Main body of a hollow robot joint. It joins gear and motor and carries the torque between them: 157 N·m repeated, 220 N·m in an emergency stop.

Datum is the plane where the gear's fixed ring bears; plus is toward the motor. On the minus side a gear stack, 85 mm across, fills 49 mm. Eight M4 screws on a 75 mm circle clamp it and reach 6 mm past the datum. On the plus side comes a rotor bearing, 37 mm outside, from 2.6 to 9.6 mm, pushed by a wave washer 1.6 mm high. The bonded stator is 75 mm across, from 16.5 to 38.5 mm, and its windings, 70 mm across, begin at 11.5 mm. An end cover with a 75 mm spigot closes the body at 55.5 mm, with eight M4 screws on an 81 mm circle, a 3 mm dowel and two M2.5 screws.

The arm's next piece wraps round it with an 89 mm bore. The motor must shed its heat here. 80 a year.

Two bores with a wall between them, all about one axis: that is turning work. At 80 a year I take 6061 bar, which also leads the motor's heat outward.

The outside is 88 mm, to slip into the 89 mm bore. Round the gear that leaves a wall of 1.5 mm. It only centres and covers the stack, because the long screws carry the torque into the bulkhead.

The bulkhead is 10.5 mm thick. Its eight M4 threads take 6 mm of screw, 1.5 diameters, and stay blind, so grease can't creep through to the motor. By friction at 0.15, 157 N·m needs 3.5 kN a screw, and the emergency stop 4.9 kN. The bearing's 37 mm seat ends at a 1 mm lip that holds the wave washer.

The stator's bore is 75.05 mm, with 0.05 mm for the adhesive, and a 1.5 mm shoulder sets its depth. The 6.5 mm wall there has room for the cover's threads and the dowel.

The part in FreeCAD (millimetres):

```python
"""Housing 88. z counts from the joint's output face: the brief's datum lies at z = 56.5, and its plus side is +z."""

import math
import FreeCAD as App
import Part
from FreeCAD import Vector

Z = Vector(0, 0, 1)
PITCH = {2.5: 0.45, 4: 0.7}
TAP_DRILL = {2.5: 2.05, 4: 3.3}
EDGE = 0.3
BOND = 0.05  # play of a bonded seat

# A spigot, a ring of screws and a dowel at 180 degrees
EIGHT = tuple(22.5 + 45 * k for k in range(8))
coupling_radius = 40.5
coupling_thread = 4
dowel = 3
grip = 5  # thickness of the arm's next piece under the screw heads
rear_screw = 16  # length through an end bell into a housing
DOWEL_IN = 5

RETAINER_GRIP, LIP, BELL_FLANGE, RIM = 2, 1, 3, 1.5
BELL_SCREW, BELL_ANGLES = 8, (90, 270)  # they hold the end bell until the joint is bolted in

# A hollow joint unit. Its output face lies on z = 0 and the rest follows along +z.
d = 88
length = 115
flange = 7  # thickness of the output flange
seal_room = 7.5  # from the flange to the output bearing
roller_width = 10  # crossed roller bearing
gear_od = 85
cup = 32  # from the flexspline's boss to the back of the circular spline
case_screws = (37.5, 4, 50, 8)  # circle radius, thread, length, count
bulkhead = 10.5
motor_od = 75
end_winding = 5
front_od = 37  # rotor bearing; this one floats on the wave washer
wave_bore = 31  # wave washer
bell_thread = 2.5

skirt_z = flange + 0.5
roller_z = flange + seal_room
case_head_z = roller_z - RETAINER_GRIP
boss_z = roller_z + roller_width
bulkhead_z = boss_z + cup
washer_z = bulkhead_z + LIP
motor_z = bulkhead_z + bulkhead + 1
stack_z = motor_z + end_winding
housing_end = length - BELL_FLANGE


def circle(radius, angles, z):
    return [Vector(radius * math.cos(math.radians(a)), radius * math.sin(math.radians(a)), z) for a in angles]


def spaced(count):
    return [360 * k / count for k in range(count)]


def drill(body, points, way, size, depth, core, run_out):
    """Cuts like holes, entered at the points and drilled along way; size is the thread's or the reamer's."""
    for p in points:
        body = body.cut(Part.makeCylinder(size / 2, depth, p, way))
        body = body.cut(Part.makeCylinder(core / 2, depth + run_out, p, way))
    return body


def tapped(body, points, way, thread, reach):
    """Blind threads for screws that go in by reach."""
    depth = round(reach + 1.5 * PITCH[thread] + 0.2, 1)
    run_out = round(1.5 * PITCH[thread] + 0.2, 1)
    return drill(body, points, way, thread, depth, TAP_DRILL[thread], run_out)


def section(points, edge=EDGE):
    """The half section of a round piece from (radius, z) points, anticlockwise. Square outer edges are broken."""
    points = [Vector(x, 0, z) for x, z in points]
    corners = []
    for before, p, after in zip(points[-1:] + points[:-1], points, points[1:] + points[:1]):
        a, b = before - p, after - p
        if b.cross(a).y < 0:
            corners += [p + a * (edge / a.Length), p + b * (edge / b.Length)]
        else:
            corners.append(p)
    return Part.Face(Part.makePolygon(corners + corners[:1]))


r, gear, stator, ball, lip = d / 2, gear_od / 2, motor_od / 2 + BOND / 2, front_od / 2, wave_bore / 2
housing_outline = [
    (gear, skirt_z), (r, skirt_z), (r, housing_end), (stator, housing_end), (stator, stack_z), (stator - RIM, stack_z),
    (stator - RIM, motor_z - 1), (ball, motor_z - 1), (ball, washer_z), (lip, washer_z), (lip, bulkhead_z), (gear, bulkhead_z)]

housing = section(housing_outline).revolve(Vector(0, 0, 0), Z, 360)

radius, thread, screw_length, count = case_screws
housing = tapped(housing, circle(radius, spaced(count), bulkhead_z), Z, thread, case_head_z + screw_length - bulkhead_z)
housing = tapped(housing, circle(coupling_radius, EIGHT, housing_end), -Z, coupling_thread, rear_screw - grip - BELL_FLANGE)
housing = tapped(housing, circle(coupling_radius, BELL_ANGLES, housing_end), -Z, bell_thread, BELL_SCREW - BELL_FLANGE)
reamer = dowel - 0.02
housing = drill(housing, circle(coupling_radius, [180], housing_end), -Z, reamer, DOWEL_IN, round(reamer - 0.15, 1), 0.8)

result = housing
Part.show(result)
```
